- The moving plate of a spring-applied holding brake: springs push it on a friction disc, and a magnet pulls it back by 0.1 mm.
- Datum: the magnet's pole faces and the shaft axis.
- Poles: an inner ring from 15 to 28 mm across, with six 4.5 mm spring pockets, and an outer ring from 41 to 49.95 mm.
- Six springs, 4.2 mm across, press with 30 N each on a 21.5 mm circle.
- The disc rubs on the other side, between 33 and 39.5 mm across.
- Three 5 mm spacers at radius 22.75, at 60, 180 and 300°, guide the plate and take its 1.15 N m.
- Two 1.4 mm wires pass side by side at radius 22.75, at 0°.
- The shaft is 14 mm across here, and the housing's bore 51.4 mm.
- Dry, about 100 °C. Twenty thousand a year.

The plate is part of the magnet's path, so it is soft low-carbon steel, DC01. It is 4 mm thick: around the inner pole that gives pi x 28 x 4 = 352 mm² for the flux, as much as the pole's own face of 344 mm² after its spring pockets.

A die pierces, notches and blanks it. Both faces are ground parallel within 0.01 mm, because its thickness counts in a 0.1 mm gap. Zinc protects it, except on the friction face.

The outside is 50.5 mm, free of the housing. The 16 mm bore clears the shaft by 1 mm and still leaves metal under every spring.

Three milled notches, 5.1 mm wide, ride on the spacers with 0.05 mm a side; each takes 1,150 / 22.75 / 3 = 17 N. Three more, 4.5 mm wide, stand between them. The wires need only one, but with three the plate fits in any of three positions. All notches end outside the friction ring.

The model, in build123d:

```python
"""Brake armature.

z = 0 is the friction face; the magnet's pole faces lie at z = 4.1 while the brake holds.
"""

import math
from build123d import *

LEAD_NOTCH_W, SPACER_NOTCH_W = 4.5, 5.1
ARMATURE_T = 4
PLATE_D = 50.5
ARMATURE_BORE = 16
SPACER_R = 22.75
SPACER_ANGLES = (60, 180, 300)


def polar(r, angle):
    return r * math.cos(math.radians(angle)), r * math.sin(math.radians(angle))


LEAD_NOTCHES = [(a - 60, LEAD_NOTCH_W) for a in SPACER_ANGLES]
SPACER_NOTCHES = [(a, SPACER_NOTCH_W) for a in SPACER_ANGLES]
bore = ARMATURE_BORE
thickness = ARMATURE_T
notches = SPACER_NOTCHES + LEAD_NOTCHES

with BuildPart() as plate:
    with BuildSketch():
        Circle(PLATE_D / 2)
        Circle(bore / 2, mode=Mode.SUBTRACT)
        for angle, width in notches:
            SlotCenterPoint(polar(SPACER_R + width, angle), polar(SPACER_R, angle), width, mode=Mode.SUBTRACT)
    extrude(amount=thickness)

result = plate.part
```
